Eighteen sprags in a starter clutch wedge outward against this ring's 58.66 mm track, and the ring passes their torque up to a coupling. Measured down from the joint between the two, the sprags are 10.5 mm long and must not drop out, their cage of 51.5 mm outside diameter reaches 12.95 mm and needs guiding, and a gear that turns separately lies at 14 mm; the coupling offers a ground rim of 90.98 mm diameter, 5.5 mm high, and six M6 threads on an 80 mm circle for screws 10 mm long with heads 10 mm wide and 6 mm high. At the 100 N m peak each sprag pushes outward with 5.6 kN, all in engine oil at 130 °C, and the yearly need is 20,000.

The track needs a hard face and the ring a tough body, so it is a 16MnCr5 forging, turned, carburised and ground.

A ledge 11 mm below the joint gives the sprags 0.5 mm of end play. Its 52 mm bore guides the cage. A 0.4 mm undercut above the ledge lets the grinding wheel run out. The ring ends at 13 mm, 1 mm clear of the gear.

A lip 2 mm high with a 91 mm bore centres the ring on the coupling's rim; track, lip and joint face are all ground. The flange is 3.5 mm thick, which leaves 6.5 mm of each screw for the thread.

Pockets of 12 mm for the screw heads cut into the 76 mm body and leave 4.3 mm of wall at the undercut. The hoop pull of 18 × 5.6 / 2π = 16 kN gives about 180 MPa on average over the section through a screw hole. Peaks at the screw holes remain to be tested.

The part in CadQuery (millimetres):

```python
"""Outer race."""

import cadquery as cq

EDGE = 0.5                                          # chamfers and inside corners of turned faces
BOSS_D = 42
SPRAG_L = 10.5
SPRAG_GAP = 8.33
SPRAG_PLAY = 0.5
TRACK_D = BOSS_D + 2 * SPRAG_GAP
GUIDE_D = 52
RACE_D, RACE_T, RACE_CHAMFER, LIP_CHAMFER = 94, 3.5, 1.5, 0.8
RACE_BODY_D, RACE_H, RACE_FILLET = 76, 13, 1
UNDERCUT_W, UNDERCUT_H = 0.4, 1.2                   # grinding relief over the ledge that keeps the sprags in
LIP_H = 2
LIP_LEAD = 0.3
SCREW_N = 6
SCREW_PCD = 80
SCREW_HOLE_D, HEAD_SINK_D, HEAD_ROOM_D = 6.6, 7.2, 12
FLANGE_D = 91
LEDGE_H = SPRAG_L + SPRAG_PLAY


def section(*corners):
    """Half section of a round piece; a corner is (diameter, height)."""
    return cq.Workplane("XZ").polyline([(d / 2, z) for d, z in corners]).close()


def rims(piece, *places):
    """The circular edges at each (diameter, height)."""
    return piece.edges("%CIRCLE").filter(
        lambda e: any(abs(2 * e.radius() - d) < 1e-3 and abs(e.Center().z - z) < 1e-3 for d, z in places)
    )


undercut_d, track_foot = TRACK_D + 2 * UNDERCUT_W, UNDERCUT_H - LEDGE_H

head_room = cq.Workplane("XY").circle(HEAD_ROOM_D / 2).extrude(-RACE_H).faces(">Z").edges().fillet(EDGE)

race = section(
    (GUIDE_D, -RACE_H), (RACE_BODY_D, -RACE_H), (RACE_BODY_D, -RACE_T), (RACE_D, -RACE_T),
    (RACE_D, LIP_H), (FLANGE_D, LIP_H), (FLANGE_D, 0), (TRACK_D, 0), (TRACK_D, track_foot),
    (undercut_d, track_foot - UNDERCUT_W), (undercut_d, -LEDGE_H), (GUIDE_D, -LEDGE_H),
).revolve(360, (0, 0, 0), (0, 1, 0))
race = rims(race, (RACE_BODY_D, -RACE_T)).fillet(RACE_FILLET)
race = rims(race, (FLANGE_D, 0), (undercut_d, track_foot - UNDERCUT_W), (undercut_d, -LEDGE_H)).fillet(EDGE)
race = rims(race, (RACE_D, -RACE_T), (RACE_BODY_D, -RACE_H)).chamfer(RACE_CHAMFER)
race = rims(race, (RACE_D, LIP_H)).chamfer(LIP_CHAMFER)
race = rims(race, (FLANGE_D, LIP_H)).chamfer(LIP_LEAD)
race = rims(race, (TRACK_D, 0), (GUIDE_D, -LEDGE_H)).chamfer(EDGE)

screws = cq.Workplane("XY", origin=(0, 0, -RACE_T)).polarArray(SCREW_PCD / 2, 0, 360, SCREW_N)
head_sink = cq.Solid.makeCone(HEAD_SINK_D / 2, 0, HEAD_SINK_D / 2)
race = (
    race
    .cut(screws.eachpoint(lambda loc: head_room.val().moved(loc), True))
    .cut(screws.circle(SCREW_HOLE_D / 2).extrude(RACE_T + LIP_H, both=True))
    .cut(screws.eachpoint(lambda loc: head_sink.moved(loc), True))
)

result = race
```
